A folded sheet hood shades the lamp over a glove box's window, and this part closes either of its open ends, 24 a year. Measured up the box's flat front from its lower edge, and outward from that front, the hood's outer surface runs through 908/17, 883/100, 794/100 and 773/75 mm, with 3 mm outside radii at the two bends; the hood is 1.5 mm aluminium, ends 580.5 mm from the window's middle, and is held only 200 mm from it. It swings up 74 degrees with the window about an axis at 914.5/10 mm and must not touch the front, the window frame ends 556 mm from the middle, and the box's end rim begins at 600 mm.

The hood's ends overhang their brackets by some 380 mm, so the cap should hold the folded profile in shape as well as close it. A flat plate welded across the end does both. I cut it by laser from 1.5 mm 5052 aluminium, the hood's own thickness and a material that welds to it, and paint the two together.

Its outline follows the hood's outer surface, including the 3 mm corners, so the welded edge is flush.

Towards the box it goes further than the hood and ends 4 mm from the front. It therefore covers the side view past the window frame's edge. That gap is smallest with the window shut: this edge lies wholly below the hinge axis and moves outward as the window rises. At 582 mm from the middle, its outer face stays 18 mm clear of the box's rim.

The model, in FreeCAD:

```python
"""Hood cap. y runs up the box's front from its lower edge, and z outward from the front; x = 0 is the middle of the plate's thickness."""

import FreeCAD as App
import Part
from FreeCAD import Vector

HOOD_T = 1.5
HOOD_N = 100
HOOD_LINE = [(908, 17), (883, HOOD_N), (794, HOOD_N), (773, 75)]
HOOD_CAP_N = 4


def slab(points, start, end):
    """A closed outline through (y, z), extruded along x from start to end."""
    corners = [Vector(start, y, z) for y, z in points]
    face = Part.Face(Part.makePolygon(corners + corners[:1]))
    return face.extrude(Vector(end - start, 0, 0))


cap = slab([(HOOD_LINE[0][0], HOOD_CAP_N), *HOOD_LINE, (HOOD_LINE[3][0], HOOD_CAP_N)], -HOOD_T / 2, HOOD_T / 2)

# Round the two corners farthest from the front, where the hood is bent
top_corners = [
    e for e in cap.Edges
    if abs(e.CenterOfMass.z - HOOD_N) < 0.01 and abs(e.Length - HOOD_T) < 0.01
]
cap = cap.makeFillet(3, top_corners)

result = cap
Part.show(result)
```
